Stator sheet for a slow, strong outer-rotor motor. The stack is 15 mm long and is bonded on an aluminium hub, 57.94 mm in diameter, which has a flat 28.3 mm from the axis so that the stator can go on at one angle only.

Outside it turns a ring of 30 magnets, each 7.2 mm wide, whose inner faces are 40.9 mm from the axis. Top speed is 1,548 rpm. The motor has three phases, and every tooth gets its own coil: ten turns of four 0.45 mm wires in hand, laid in from outside by a flyer. The slots are lined with 0.15 mm of insulation first. The motor should turn smoothly by hand, so keep cogging low. We need 1,000 stacks a year.

Fifteen pole pairs at 1,548 rpm make 387 Hz, so the core has to be thin sheet: M270-35A, 0.35 mm, 43 to a stack. At 43,000 a year a progressive die makes one a stroke.

With 30 poles I take 36 slots. They share out evenly over three phases, and slots and poles line up in 180 small steps a turn, which keeps cogging low.

The outside is 81 mm, leaving a 0.4 mm air gap. Teeth are 2.8 mm wide. About half a tooth's flux turns each way behind it, so the 1.7 mm back iron is enough. The slot mouths are 2 mm, wide enough for the four wires to enter from the flyer, while the shoes still cover most of the rim.

The 58 mm bore has a flat 28.33 mm from the axis, which clocks each sheet on the hub with room for the bond.

CAD program (CadQuery, mm):

```python
"""Lamination."""

import math
import cadquery as cq

BOND = 0.06  # off a diameter that is bonded with epoxy
HUB_FLAT = 28.3  # from the axis; it clocks the stator
STATOR_D, STATOR_BORE_D, STATOR_YOKE_D = 81, 58, 61.4
SHEET_T = 0.35
SLOTS, TOOTH_W, SHOE_R, SLOT_MOUTH, SLOT_R = 36, 2.8, 39.6, 2, 0.3


def polar(radius, angle, across=0):
    """The point at that radius and angle, moved across the ray to its left."""
    c, s = math.cos(math.radians(angle)), math.sin(math.radians(angle))
    return radius * c - across * s, radius * s + across * c


def slot_corners():
    """(x, y, radius) round the stator slot that follows the tooth on +x; its mouth runs out past the rim."""
    half = 180 / SLOTS
    mouth = (SHOE_R - SLOT_MOUTH / 2 * math.sin(math.radians(half))) / math.cos(math.radians(half))
    root = math.sqrt((STATOR_YOKE_D / 2) ** 2 - (TOOTH_W / 2) ** 2)
    side = lambda tooth, way: [(*polar(root, tooth, way * TOOTH_W / 2), SLOT_R), (*polar(SHOE_R, tooth, way * TOOTH_W / 2), SLOT_R),
                               (*polar(mouth, half, -way * SLOT_MOUTH / 2), 0), (*polar(STATOR_D / 2 + 0.5, half, -way * SLOT_MOUTH / 2), 0)]
    return side(0, 1) + side(2 * half, -1)[::-1]


BORE_FLAT = HUB_FLAT + BOND / 2


def lamination():
    corners = slot_corners()
    slot = (
        cq.Workplane("XY")
        .polyline([c[:2] for c in corners])
        .close()
        .extrude(SHEET_T)
        .edges("|Z")
        .filter(lambda e: any(r and math.dist((x, y), (e.Center().x, e.Center().y)) < 0.01 for x, y, r in corners))
        .fillet(SLOT_R)
    )
    slots = cq.Workplane("XY").polarArray(0, 0, 360, SLOTS).eachpoint(lambda loc: slot.val().moved(loc))

    bore_r = STATOR_BORE_D / 2
    flat_y = math.sqrt(bore_r**2 - BORE_FLAT**2)
    bore = (
        cq.Workplane("XY")
        .moveTo(BORE_FLAT, -flat_y)
        .lineTo(BORE_FLAT, flat_y)
        .threePointArc((-bore_r, 0), (BORE_FLAT, -flat_y))
        .close()
        .extrude(SHEET_T)
    )
    return cq.Workplane("XY").circle(STATOR_D / 2).extrude(SHEET_T).cut(bore).cut(slots)


result = lamination()
```
